When the power fails, six springs of 51 N push this part 0.2 mm away from an electromagnet and onto a friction disc, which holds a motor's shaft. The magnet is 60 mm across, with an inner pole from 15 to 30 mm in diameter, a coil groove out to 41 mm, and an outer pole beyond that, where the springs press on a 50 mm circle. The disc's lining runs from 37 to 43 mm in diameter. Three fixed sleeves, 5 mm across on a 52 mm circle at 90°, 210° and 330°, guide the part and take its half of 3 N m. A 12 mm shaft passes through, with a circlip 18.1 mm across its lugs just in front. At 270°, motor leads run past within 9 mm of the centre line and no nearer than 22.9 mm to the axis. 3,000 a year.

It has to carry magnetic flux and lie flat, so I cut it from S235 and grind both faces. The guide holes are drilled and reamed.

Flux sets the thickness. With a 19.5 mm bore, which clears the circlip's lugs, the inner pole faces 408 mm² of armature. That flux then crosses a ring at 30 mm in diameter; at 4.8 mm thick the ring has π × 30 × 4.8 = 452 mm², so it is no bottleneck.

The outside matches the magnet's 60 mm, with a notch 20 mm wide for the leads. The notch's floor is 22.5 mm from the axis. That is 1 mm beyond the disc's rim, so the steel edge keeps the leads off the turning disc.

The guide holes are 5.1 mm, which lets the plate slide freely on the sleeves. At 3 N m each sleeve takes 1.5 / (3 × 0.026) = 19 N.

CAD program (OpenSCAD, mm):

```openscad
// Armature.

$fn = 192;

BRAKE_D = 60;
BRAKE_ANGLES = [90, 210, 330];
SLEEVE_CIRCLE = 52;
LEAD_NOTCH_W = 20;
LEAD_NOTCH_AT = 22.5;
LEAD_NOTCH_R = 2.7;
ARMATURE_T = 4.8;
ARMATURE_BORE = 19.5;
SLEEVE_HOLE = 5.1;

eps = 0.01;

// Round, with a notch for the motor's leads.
module brake_outline() {
    fillet = 0.8;
    offset(r = fillet) offset(delta = -fillet)
        difference() {
            circle(d = BRAKE_D);
            translate([0, -LEAD_NOTCH_AT - 10])
                offset(r = LEAD_NOTCH_R) offset(delta = -LEAD_NOTCH_R)
                    square([LEAD_NOTCH_W, 20], center = true);
        }
}

module armature() {
    difference() {
        linear_extrude(ARMATURE_T) brake_outline();
        translate([0, 0, -eps])
            cylinder(d = ARMATURE_BORE, h = ARMATURE_T + 2 * eps);
        for (a = BRAKE_ANGLES)
            rotate([0, 0, a])
                translate([SLEEVE_CIRCLE / 2, 0, -eps])
                    cylinder(d = SLEEVE_HOLE, h = ARMATURE_T + 2 * eps);
    }
}

armature();
```
